Pupils build soccer robots that all look alike, so each robot needs a small plate on its deck for the team's name.

- It lies flat on the deck, held by two M2.5 × 6 pan-head screws, 30 mm apart along the robot. Their heads are 5 mm across.
- The screws pass the 1.6 mm deck into nuts 2 mm high, and must come right through these.
- From the midpoint between the screws, the deck's edge is 10 mm to one side, and soldered pins begin 10 mm to the other. Lengthwise there is room for 20 mm each way.
- The name must be easy to read against a red deck.
- It carries no load, but is handled daily indoors.
- The maker produces circuit boards and wants no new tool for 2,000 plates a year.

With no load to carry, the plate should cost next to nothing. It is a piece of white FR4, drilled and routed in the spare room of a circuit-board panel, so it needs no tool. White stands out on the red deck and takes a pen.

The thickness is the panel's usual 1.6 mm. Plate, deck and nut add up to 1.6 + 1.6 + 2 = 5.2 mm, so a 6 mm screw comes 0.8 through its nut.

The plate is 35 long and 11 wide, inside the room on both sides. Between the two screw heads 25 mm stays free for the name. The holes are 2.7, an easy fit for M2.5, and the corners are rounded by 0.6.

The part in CadQuery (millimetres):

```python
"""Name plate."""

import cadquery as cq

SIDES = (1, -1)  # front, rear
M25_HOLE = 2.7
LAMINATE = 1.6
NAME_W = 11
NAME_L = 35
NAME_PITCH = 30
NAME_SCREWS = [(0, s * NAME_PITCH / 2) for s in SIDES]


result = (
    cq.Workplane("XY")
    .rect(NAME_W, NAME_L)
    .extrude(LAMINATE)
    .edges("|Z")
    .fillet(0.6)
    .pushPoints(NAME_SCREWS)
    .circle(M25_HOLE / 2)
    .cutThruAll()
)
```
